One hand valve of a therapy glove hangs in its air tube beside the wrist, where it could catch on a sleeve and gives the fingers little to hold while its handle is turned. This part encloses it, and is fitted once the handle and the first of its two tubes are on. With the crossing of tube and valve axis as datum, the barrel is 9 mm in diameter and runs from 5 mm below to 7.5 mm above; the handle's underside sweeps round at 7.9 mm. Soft tubes of 6.5 mm diameter and 4 mm bore leave at both sides, pushed over rigid barbs that run from 4.5 to 11 mm from the datum; each barb has a crest of 4.8 mm diameter at 7.8 mm and tapers to 3.8 mm at its tip. Turning takes less than 0.05 N m. 20,000 a year.

With the handle and one tube already fitted, nothing can be threaded on, so the shell is a cup that slips over the valve from the side. It is ABS, 25 × 15 × 14.5 mm with a back of 1.2 mm and walls of 1.06 mm round it, rounded outside so that it doesn't catch.

Each end wall has a notch for the tube. Its round seat is 6.5 mm and its throat 5.7 mm, meant for a soft tube that squeezes through and then keeps the shell on; flared edges guide it. The tube can give way only past the barbs' tips, so the shell is 25 mm long, and its end walls lie 11.3 to 12.5 mm from the datum. In a shell of 19 mm they would lie at 8.3 to 9.5 mm, over the barbs, which are up to 4.6 mm thick there. The throat would leave only 0.5 mm a side for a tube wall of 1.1 mm, which would have to be crushed to half, and the seat would pinch the second tube as it is pushed on. A slot 9.2 mm wide in the top lets the barrel in with 0.1 mm of play a side. The top is flush with the barrel at 7.5 mm, which leaves 0.4 mm under the handle.

The flat sides give the fingers a hold against the handle's torque. The notches pass it on to the tubes, close to the barbs' tips: 0.05 N m over the 23.8 mm between them is 2.1 N at each. In the mould the cup stands on its core, drafted 0.6°, and a slide at each end forms a notch.

The model, in CadQuery:

```python
"""Valve shell. A cup that is clipped over the thumb's valve from the side."""

import cadquery as cq

LEAD_IN = 0.4
PLAY = 0.1  # a side, between slot and barrel
TUBE_D = 6.5
BARREL_D = 9
BARREL_TOP = 7.5
SHELL_SIZE = (25, 15, 14.5)  # round the thumb's valve; the end walls lie past the tips of its barbs, 11 from the middle
SHELL_WALL = 1.2


def shell_room():
    """The inside of the thumb valve's shell, with the slot for its barrel; both open toward +y."""
    length, width, height = SHELL_SIZE
    profile = cq.Sketch().rect(height - 2 * SHELL_WALL, length - 2 * SHELL_WALL).vertices().fillet(0.8)
    room = (
        cq.Workplane("ZX", origin=(0, SHELL_WALL - width / 2, BARREL_TOP - height / 2))
        .placeSketch(profile)
        .extrude(width - SHELL_WALL, taper=-0.6)
    )
    slot = (
        cq.Workplane("XY")
        .circle(BARREL_D / 2 + PLAY)
        .extrude(BARREL_TOP + 1)
        .moveTo(0, width / 4)
        .rect(BARREL_D + 2 * PLAY, width / 2)
        .extrude(BARREL_TOP + 1)
    )
    return room.union(slot)


def shell_notch(past=1):
    """In the shell's end wall at +x; its throat snaps over the tube."""
    length, width, _ = SHELL_SIZE
    throat = TUBE_D / 2 - 0.4
    return (
        cq.Workplane("YZ", origin=(length / 2 - SHELL_WALL - 1, 0, 0))
        .circle(TUBE_D / 2)
        .extrude(SHELL_WALL + 1 + past)
        .polyline([(0, throat), (0, -throat), (2.5, -throat), (width / 2, -TUBE_D / 2 - LEAD_IN), (width / 2, TUBE_D / 2 + LEAD_IN), (2.5, throat)])
        .close()
        .extrude(SHELL_WALL + 1 + past)
    )


length, width, height = SHELL_SIZE
shell = (
    cq.Workplane("XZ", origin=(0, width / 2, BARREL_TOP - height / 2))
    .placeSketch(cq.Sketch().rect(length, height).vertices().fillet(2))
    .extrude(width, taper=0.6)
    .faces("<Y")
    .edges()
    .fillet(1)
    .cut(shell_room())
    .cut(shell_notch())
    .cut(shell_notch().mirror("YZ"))
)

result = shell
```
